We need the hand lever of a locking gas spring, 20,000 a year; a plastic grip goes on it later and must not turn.

The lever crosses a steel head, 17 mm in diameter with a 9 mm bore along its axis. It enters through round openings of 8 and 6.5 mm, then slides sideways into slots 4 mm wide in both walls. There it must not slip out lengthways.

Its tip end rocks in one slot, 7.7 mm from the head's axis. Its flank pushes a pin with up to 116 N, on an arm of up to 11.2 mm. A rod's end stops the swing 14 mm from the rocking point.

The hand acts 50 mm from the rocking point. It should need no more than 30 N, yet a careless 150 N must not bend the lever. Nothing may reach more than 65 mm from the head's axis. Outdoor use.

Plain round bar does the whole job if flats are milled on it. I saw 5.5 mm C45 bar to 62 mm, which passes the smaller opening.

Pairs of flats bring it to 3.7 mm at 0 to 5.2 mm and 11.7 to 18.2 mm from the tip, to enter the 4 mm slots. The 6.5 mm of round bar between them lies in the head's bore and cannot pass either slot, so the lever stays in. A third pair, at 41 to 59 mm, keys the moulded grip.

With the hand at 50 mm and the pin's arm at most 11.2 mm, the ratio is at least 4.5, so 116 N at the pin takes up to 26 N.

The flats are on the sides, so the full 5.5 mm depth resists bending. At the rod's edge, 150 x 36 / 14.7 mm³ gives about 370 MPa. That is why the bar is hardened, which also suits the pin's rubbing contact. Black zinc flake keeps off rust.

CAD program (CadQuery, mm):

```python
"""Lever, along Z from its tip; the rocking point is on the bar's axis at Z = 0.5."""

import cadquery as cq

LEVER_D = 5.5
LEVER_L = 62
LEVER_T = 3.7
LEVER_FLATS = [(0, 5.2), (11.7, 18.2), (41, 59)]  # for both slots, with the round between caught in the bore, and to key the grip

lever = cq.Workplane("XY").circle(LEVER_D / 2).extrude(LEVER_L)
for start, end in LEVER_FLATS:
    flats = (
        cq.Workplane("XY", origin=(0, 0, start))
        .rarray(1, LEVER_T + LEVER_D, 1, 2)
        .rect(LEVER_D, LEVER_D)
        .extrude(end - start)
    )
    lever = lever.cut(flats)

result = lever
```
